- Upright side wall of a 1.6 t crawler's frame; one part must serve left and right. 120 a year.
- Datum: y forward from the slew axis, z up from the ground.
- Two 100 × 100 × 5 cross tubes carry the tracks; they run through at y −850 and 200, centre z 212.
- Three 50 × 50 bearers cross at y −1365, −230 and 265, tops at z 505. The deck ends there.
- Against its inner face butt end plates at y −1390 and 330, from z 140 up, a floor at z 262 to 270 and the slew drive's plate at z 480 to 505. Against its outer face butts a 50 × 50 stub beam at y −870, top at z 505.
- Travel drive outside the wall: eight M12 screws on a 200 circle about y −1240, z 212, the first at 22.5°, driven from inside the frame.
- Two 18 mm hoses pass near y −760, z 320. Hands must reach the oil filter at y −1130, z 390, and hose ends near y −20, z 370.
- Screwed on: guard, M8 at y −1318, z 440 and 485; earth lug, M8 at y −800, z 430; cable clip, M6 at y −1250, z 488.
- Each end takes 10 kN from lifting or lashing.

The wall has to tie tubes, bearers and lifting points together and still let tools and hoses through. A flat plate does that: 10 mm S355, 1,720 × 365 mm, laser cut, with the small threads tapped straight into it.

The cross tubes pass through closed openings of 101 mm, so the tracks' bending stays in the tube and does not pass through a butt weld on the plate's face. The tube is clamped against the upper edge, which sets its height; the play lies below. The bearers drop into notches 51 wide and 50 deep, flush with the top. The rear notch is open to the end of the plate.

Six 22 mm holes let a driver reach the travel drive's screws. The two lowest screws lie under the plate's bottom edge and need none. The hose slot is 150 × 70 and leaves 23 mm of plate above the cross tube. The two hand openings are 220 × 120 with 40 mm corners. Every hole goes right through, so the same plate fits both sides.

CAD program (CadQuery, mm):

```python
"""Frame cheek, drawn lying flat: x runs forward from the slew axis, y up from the ground, z through the plate."""

import math
import cadquery as cq

PLATE = 10
TUBE_PLAY, TUBE_CORNER = 1, 1.5  # of a hollow section in a cut opening, and that opening's corner radius in walls: EN 10219 allows 0.8 over size and corners of 1.6 walls
AXLE_Z = 212
SPROCKET_Y = -1240
DRIVE_PCD = 200
DRIVE_TURN, DRIVER_HOLE = 22.5, 22
TUB_REAR = -1390
TUB_FRONT = 330
TUB_LOW = 140
DECK_Z = 505
CROSS, CROSS_WALL, CROSS_YS = 100, 5, (-850, 200)
BEARER = 50
BEARER_YS = (-1365, -230, 265)
HOSE_HOLE, CHEEK_SLOT = (-760, 320), (150, 70)  # in each cheek
GUARD_BOLTS = ((-1318, 440), (-1318, 485))
FRAME_EARTH, CHEEK_CLIP_AT = (-800, 430), (-1250, 488)  # tapped in the cheeks: the earth point, masked to bare steel, and a clip for the starter lead


def circle_of(diameter, count, first=0):
    return [(diameter / 2 * math.cos(t), diameter / 2 * math.sin(t)) for t in (math.radians(first + 360 * k / count) for k in range(count))]


def rounded_openings(points, width, height, radius):
    return cq.Workplane("XY").pushPoints(points).rect(width, height).extrude(PLATE).edges("|Z").fillet(radius)


def tube_openings(points, size, datum):
    """The tube is clamped against the edge that lies toward datum, and has its play at the far one."""
    centres = [(x - datum[0] * TUBE_PLAY / 2, y - datum[1] * TUBE_PLAY / 2) for x, y in points]
    return rounded_openings(centres, size[0] + TUBE_PLAY, size[1] + TUBE_PLAY, TUBE_CORNER * size[2])


Y = (0, 1)
DRIVE_SCREWS = circle_of(DRIVE_PCD, 8, DRIVE_TURN)
DRIVE_HOLES = [(SPROCKET_Y + y, AXLE_Z + z) for y, z in DRIVE_SCREWS]

cheek = (
    cq.Workplane("XY")
    .moveTo(TUB_REAR, TUB_LOW)
    .rect(TUB_FRONT - TUB_REAR, DECK_Z - TUB_LOW, centered=False)
    .extrude(PLATE)
    .edges("|Z")
    .edges(">X or <Y")
    .fillet(10)
)

result = (
    cheek
    .pushPoints([(y, DECK_Z) for y in BEARER_YS])
    .rect(BEARER + TUBE_PLAY, 2 * BEARER)
    .cutBlind(PLATE)
    .cut(tube_openings([(y, AXLE_Z) for y in CROSS_YS], (CROSS, CROSS, CROSS_WALL), Y))
    .pushPoints([HOSE_HOLE])
    .slot2D(*CHEEK_SLOT)
    .cutBlind(PLATE)
    .cut(rounded_openings([(-1130, 390), (-20, 370)], 220, 120, 40))  # to the oil filter and to the hoses under the slew drive
    .pushPoints([*GUARD_BOLTS, FRAME_EARTH])
    .circle(8 / 2)
    .cutBlind(PLATE)
    .pushPoints([CHEEK_CLIP_AT])
    .circle(6 / 2)
    .cutBlind(PLATE)
    .pushPoints(DRIVE_HOLES)
    .circle(DRIVER_HOLE / 2)
    .cutBlind(PLATE)
)
```
